Nine organ drawbars slide side by side in a plastic guide, 76 mm along the bars and 148 mm across, which is open at the top. A part is needed to keep the bars in and to stop each after exactly 45 mm, because the potentiometers they drive must never reach their own ends. From the guide's centre, the bars lie 16.5 mm apart across it and move 22.5 mm either way. Each has a 4 x 4 mm lug on its upper face, standing 1.5 mm above the top of the guide. Four posts with M3 threads, level with the guide's top, are at ±30 mm along and ±41.25 mm across. A player may yank one bar against its stop with 50 N. The need is 600 a year, in a dry case under a lid.

One flat plate can be both roof and stop. It is cut by laser from 1.2 mm galvanised steel, DX51D, and needs no bending or coating.

Each bar's lug runs in a slot 49 mm long: 49 less the 4 mm lug leaves the 45 mm stroke. The slot is 6 mm wide, so the lug has 1 mm on each side and the guide's channel, not the plate, steers the bar. The slot corners have a radius of only 0.5 mm, which keeps the ends flat where the lug lands.

At 50 N the lug presses on an edge 4 mm wide and 1.2 mm thick, about 10 MPa, which is nothing for steel. Strips 10.5 mm wide remain between the slots and cover the edges of the bars. The plate has the guide's own outline, 76 x 148 mm, and four 3.6 mm holes for the screws into the posts.

The model, in FreeCAD:

```python
"""Guide plate."""

import FreeCAD as App
import Part
from FreeCAD import Vector

T = 1.2
M3_CLEAR = 3.6
DRAWBAR_PITCH = 16.5
DRAWBAR_Y = [-3 - DRAWBAR_PITCH * n for n in range(9)]
STROKE = 45
GUIDE_SIZE = (76, 148)
STOP_LUG = 4
GUIDE_HOLES = [(x * 30, y * 2.5 * DRAWBAR_PITCH) for x in (-1, 1) for y in (-1, 1)]


def guide_plate(post_d, slot):
    """The drawbar guide plate, with holes at the posts and a slot for each bar."""
    width, length = GUIDE_SIZE
    plate = Part.makeBox(width, length, T, Vector(-width / 2, -length / 2, 0))
    holes = [Part.makeCylinder(post_d / 2, T, Vector(x, y, 0)) for x, y in GUIDE_HOLES]

    slot_x, slot_y = slot
    bar = Part.makeBox(slot_x, slot_y, T, Vector(-slot_x / 2, -slot_y / 2, 0))
    bar = bar.makeFillet(0.5, [e for e in bar.Edges if e.BoundBox.ZLength > T / 2])
    middle = (len(DRAWBAR_Y) - 1) / 2
    slots = [
        bar.translated(Vector(0, (n - middle) * DRAWBAR_PITCH, 0))
        for n in range(len(DRAWBAR_Y))
    ]
    return plate.cut(holes + slots)


result = guide_plate(M3_CLEAR, (STROKE + STOP_LUG, STOP_LUG + 2))
Part.show(result)
```
